A plain 2 mm steel axle passes through two upright plates of a toy car and must be kept from sliding sideways; one of these pieces sits outside each plate, 20,000 a year. The plates' outer faces are 24 mm apart. One plate has a round 2.5 mm hole and the other a level slot up to 2.5 mm high, the axle turns and tilts by up to 7° in them, and the wheel hub begins 25 mm further out. Pupils push the piece along the smooth rod to its place, 0.75 mm clear of the plate on a feeler, with a hand press, after which it must stay there under the car's own weight of 1.7 N with the car on its side.

The rod is smooth and the piece has to slide to its place, so it holds by grip alone. HDPE suits this: it stretches without cracking and runs quietly against the plate. It is moulded, parted at the waist, with 1° of draft each way.

The bore is 1.9 mm, ±0.045 mm. On the 2 mm rod that is 0.055 to 0.145 mm tight, or 3 to 8 % stretch. A set screw would need metal and a thread for a load of 1.7 N.

At 5.5 mm across, the end face keeps about 1.2 mm of flat all round a 2.5 mm hole, and as much above and below the slot. At 7° its edge moves by 2.75 × sin 7° = 0.34 mm. The tilt also shortens the 25.5 mm between the two pieces by 25.5 × (1 − cos 7°) = 0.19 mm, half of it at each end. Together that takes about 0.43 mm of the 0.75 mm gap to the plate, so the pieces don't wedge. The length is 3.5 mm. Lead-ins of 0.3 mm at both ends of the bore let it start from either side.

The part in build123d (millimetres):

```python
"""Collar."""

import math
from build123d import *

DRAFT = 1
LEAD_IN = 0.3
COLLAR_BORE = 1.9
COLLAR_D, COLLAR_L, COLLAR_EDGE = 5.5, 3.5, 0.3


def rims(part, d):
    """The circular edges of that diameter about the z axis, from the lowest up."""
    return [e for e in part.edges().filter_by(GeomType.CIRCLE).sort_by(Axis.Z) if abs(e.radius - d / 2) < 1e-4 and math.hypot(e.arc_center.X, e.arc_center.Y) < 1e-4]


with BuildPart() as collar:
    with BuildSketch():
        Circle(COLLAR_D / 2)
    extrude(amount=COLLAR_L / 2, taper=DRAFT)
    fillet(collar.edges().group_by(Axis.Z)[-1], COLLAR_EDGE)
    mirror(about=Plane.XY)
    Hole(COLLAR_BORE / 2)
    chamfer(rims(collar, COLLAR_BORE), LEAD_IN)

result = collar.part
```
